The portion of a batter dispenser depends on how far its lever springs up. This adjustable part on the lever sets that height by meeting a fixed bar.

Datum: the lever's pivot, measured along the lever and from its flat top.
- The lever is 5 mm thick, and 14 mm wide from 123.5 mm outward; nearer the pivot it widens evenly to 22 mm at 91.5 mm. It has two #8-32 holes, at 117 and 125 mm, 1 mm off its middle. The screw is 6.35 mm long with an 8.2 mm head.
- The bar is round, 4 mm thick, and lies across above the lever between two posts 23 mm apart. At the largest portion, with the lever 11.3° up, the bar's middle is at 141.5 mm and 3.5 mm above the top.
- From there the stopping angle must come down steplessly to 6°, using both holes.
- The bar pushes with about 20 N. The setting must hold.
- Wet; washed daily. 3,000 a year.

A ramp that slides under the bar gives a stepless setting from one piece. I laser cut it from 1.5 mm 304 sheet and make one bend: a foot on top of the lever, and an upright beside it.

The upright's edge is the ramp, at 35°. Sliding the part away from the pivot brings a higher point under the bar and stops the lever about 0.3° sooner per millimetre. The foot's slot allows 12 mm of travel. With the second hole 8 mm further on, the total is 20 mm, or about 6°, enough to pass below 6° of lever angle.

At 35° the bar tries to push the part along with about 11 N, so the screw's clamp holds the setting. The screw passes 1.5 mm of sheet and ends inside the 5 mm lever.

The ramp's nose runs down beside the lever, 0.2 mm off it, so no edge can catch on the bar. A 2 mm relief ends the bend there. Three steps at the other end give a finger grip.

CAD program (CadQuery, mm):

```python
"""Stop bracket.

x = 0 is the tip of the nose, 145.1 mm from the lever's pivot at the largest portion, and +x points away from the pivot.
z = 0 is the lever's flat top and y = 0 the middle of its width.
"""

from math import radians, tan
import cadquery as cq

LEVER_W = 14
SHEET, SHEET_BEND = 1.5, 1.5
STOP_L, STOP_H, STOP_RAMP = 52, 21, 35
NOSE_TOP, NOSE_FOOT, NOSE_L, NOSE_PLAY, RELIEF = -1.5, -3.5, 18, 0.2, 2  # the ramp runs down beside the lever, so no step can catch behind the bar
STEPS, STEP_RUN, STEP_RISE = 3, 4, 4
STOP_SCREW_AT = -28
STOP_SCREW_Y = -1
STOP_SLOT, STOP_TRAVEL = 4.6, 12
UNC8_D = 4.17
STOP_SLOT_AT = (STOP_SCREW_AT - STOP_TRAVEL / 2, STOP_SCREW_Y)
STOP_SLOT_L = STOP_TRAVEL + UNC8_D
STOP_WALL = LEVER_W / 2 + NOSE_PLAY + SHEET / 2


def stop_upright():
    """The ramp that meets the bar, its nose and the steps for a fingertip."""
    crest, bend = -(STOP_H - NOSE_TOP) / tan(radians(STOP_RAMP)), SHEET + SHEET_BEND
    steps = [(-STOP_L + k * STEP_RUN, STOP_H - (STEPS - k + j) * STEP_RISE) for k in range(STEPS, 0, -1) for j in (0, 1)]
    plane = cq.Workplane("XZ", origin=(0, STOP_WALL, 0))
    relief = plane.moveTo(-NOSE_L - RELIEF / 2, bend).circle(RELIEF / 2).extrude(SHEET, both=True)
    return (
        plane.polyline([(-STOP_L, bend), (-NOSE_L, bend), (-NOSE_L, NOSE_FOOT), (0, NOSE_FOOT),
                        (0, NOSE_TOP), (crest, STOP_H), *steps, (-STOP_L, STOP_H - STEPS * STEP_RISE)])
        .close()
        .extrude(SHEET / 2, both=True)
        .edges("|Y")
        .filter(lambda e: abs(e.Center().z - bend) > 1)
        .fillet(1)
        .cut(relief)
    )


outside, inside = STOP_WALL + SHEET / 2, STOP_WALL - SHEET / 2
bend_r = SHEET + SHEET_BEND

stop = (
    cq.Workplane("YZ", origin=(-STOP_L, 0, 0))
    .moveTo(-LEVER_W / 2, 0)
    .lineTo(outside - bend_r, 0)
    .tangentArcPoint((outside, bend_r), relative=False)
    .lineTo(outside, bend_r + 1)
    .lineTo(inside, bend_r + 1)
    .lineTo(inside, bend_r)
    .tangentArcPoint((inside - SHEET_BEND, SHEET), relative=False)
    .lineTo(-LEVER_W / 2, SHEET)
    .close()
    .extrude(STOP_L - NOSE_L - RELIEF)
    .union(stop_upright())
)

slot = cq.Workplane("XY").center(*STOP_SLOT_AT).slot2D(STOP_SLOT_L, STOP_SLOT).extrude(SHEET)

result = stop.cut(slot)
```
